Lever for a control surface on a small aircraft's wing: a pushrod under the wing pulls and pushes it to turn the surface 25 degrees each way.

Datum: the hinge axis, x aft, z up, with the surface in neutral.
- The surface is a hollow wedge of 0.6 mm ABS with a round nose of 8.4 mm radius about the hinge. Its flat faces would meet 84 mm aft. Its underside can be slotted.
- A 2 mm steel hinge wire runs along the axis and is to be fixed to this part.
- The pushrod's fork has its 2 mm pin 22 mm below the hinge and 0.5 mm ahead of it. The fork is 2.2 mm wide inside and reaches 9 mm from the pin.
- The servo can push with 1.2 N m at most, which is 55 N at the pin.
- Outdoors, up to 60 °C.
- Needed: 120 a year.

The fork sets the thickness: 2 mm sheet leaves 0.2 mm of play. I use phenolic laminate, which stays stiff at 60 °C and bonds well, and mill the outline: a laser would char the edge that is glued to the skin.

The root reaches 20 mm aft inside the wedge. Its upper edge follows the top skin with 0.1 mm for glue, so the torque enters the thin ABS over a length and not at the nose alone. The wire's hole is 2.1 mm, also with room for glue.

Below the skin the front edge runs straight down while the rear edge slopes back to the root, so the lever is 23 mm wide where it leaves the surface. There 55 N on a lever of 13.6 mm gives about 4 MPa, and nearer the eye it peaks at little over 5 MPa. The pin's bearing pressure is higher: 55 / (2 × 2.05) = 13 MPa. A 3 mm radius surrounds the eye.

Play at the eye shows up as play at the surface, so it is drilled and reamed to 2.05 mm.

The model, in build123d:

```python
"""Elevon horn, drawn flat: x aft from the hinge axis, y up (the brief's z), and its thickness along z, from 0 to 2."""

import math
from build123d import *

GLUE = 0.05
LAMINATE = 2
SPAN, SKIN = 2200, 0.6
FIN_T = 3
ROOT_Y = 86
PANEL_Y = 400
TIP_Y = SPAN / 2 - FIN_T
ROOT_CHORD, TIP_CHORD = 328, 270
SWEEP, DIHEDRAL = 17.4, 4.1  # of the spar
SPAR_ROOT_X, SPAR_Z, SPAR_SEAT = 266, -44, (0.3, 0.0125)  # the seat in parts of the chord
APEX = (1.02, -0.006)
AEROFOIL = [APEX, (0.635, -0.051), (0.22, -0.051), (0.1, -0.046), (0.034, -0.036), (-0.028, 0.007),
            (0.038, 0.053), (0.12, 0.074), (0.27, 0.08), (0.43, 0.066), (0.635, 0.024), APEX]
ELEVON_Y = 688
HINGE_AHEAD = 84
WIRE_D = 2
EYE_D = 2.05
HORN = 22
HORN_ROOT = 20
ELEVON_LEAN = 0
LINK, SERVO_Z = 88, 16.5  # arm, pushrod and horn make a parallelogram
CUT = Mode.SUBTRACT


def sin(degrees):
    return math.sin(math.radians(degrees))


def cos(degrees):
    return math.cos(math.radians(degrees))


def tan(degrees):
    return math.tan(math.radians(degrees))


def facing(origin, z_dir, x_dir=None):
    return Plane(origin, x_dir=x_dir, z_dir=z_dir).location


def chord(y):
    return ROOT_CHORD + (TIP_CHORD - ROOT_CHORD) * max(y - ROOT_Y, 0) / (TIP_Y - ROOT_Y)


def spar_point(y):
    return Vector(SPAR_ROOT_X + max(y - ROOT_Y, 0) * tan(SWEEP), y, SPAR_Z + max(y - PANEL_Y, 0) * tan(DIHEDRAL) / cos(SWEEP))


def mean_line(u):
    """The height halfway between the section's two faces."""
    heights = [v0 + (v1 - v0) * (u - u0) / (u1 - u0) for (u0, v0), (u1, v1) in zip(AEROFOIL, AEROFOIL[1:]) if min(u0, u1) <= u < max(u0, u1)]
    return sum(heights) / 2


def wing_point(y, u, v=None):
    return spar_point(y) + Vector(u - SPAR_SEAT[0], 0, (mean_line(u) if v is None else v) - SPAR_SEAT[1]) * chord(y)


def rear_wedge(y):
    """The wedge of the two flat rear faces: its edge's direction, and each face's way aft."""
    apex = wing_point(y, *APEX)
    along = (wing_point(y + 1, *APEX) - apex).normalized()
    ways = [apex - wing_point(y, u, v) for u, v in (AEROFOIL[1], AEROFOIL[-2])]
    return along, [(w - along * w.dot(along)).normalized() for w in ways]


WEDGE = rear_wedge(ELEVON_Y)[1][0].get_angle(rear_wedge(ELEVON_Y)[1][1]) / 2
NOSE_R = HINGE_AHEAD * sin(WEDGE)


def hinge(y):
    """A control surface's place: y along its hinge, x aft through its middle."""
    along, (low, top) = rear_wedge(y)
    aft = (low + top).normalized()
    origin = wing_point(y, *APEX) - aft * HINGE_AHEAD
    return facing(origin + along * ((y - origin.Y) / along.Y), aft.cross(along), aft)


def bay_floor(y):
    """The flat middle of the lower skin: how far it lies under a hinge, its tilt, and the pushrod's slope against it."""
    rear, front, beside = (Plane(hinge(y)).to_local_coords(wing_point(y + out, *AEROFOIL[k])) for k, out in ((1, 0), (2, 0), (1, 1)))
    up = (rear - front).cross(beside - rear).normalized()
    depth = -up.dot(rear)
    return depth, math.degrees(math.atan2(up.X, up.Z)), math.degrees(math.asin((SERVO_Z - depth) / LINK))


SKIN_FIT = SKIN + 2 * GLUE  # what is bonded inside the skin stands so far under its surface


def horn_pin(y, lean):
    angle = lean - bay_floor(y)[1]
    return Vector(HORN * sin(angle), -HORN * cos(angle))


y = ELEVON_Y
lean = ELEVON_LEAN

pin = horn_pin(y, lean)
across = pin.normalized().cross(Vector(0, 0, 1)) * 3
top = [(x, (HINGE_AHEAD - x) * tan(WEDGE) - SKIN_FIT) for x in (1, HORN_ROOT)]
with BuildPart() as part:
    with BuildSketch():
        with BuildLine():
            Polyline(pin + across, across, (-3, 2), *top, (HORN_ROOT, -NOSE_R), pin - across)
            ThreePointArc(pin - across, pin + pin.normalized() * 3, pin + across)
        make_face()
        Circle(WIRE_D / 2 + GLUE, mode=CUT)
        with Locations(pin):
            Circle(EYE_D / 2, mode=CUT)
    extrude(amount=LAMINATE)

result = part.part
```
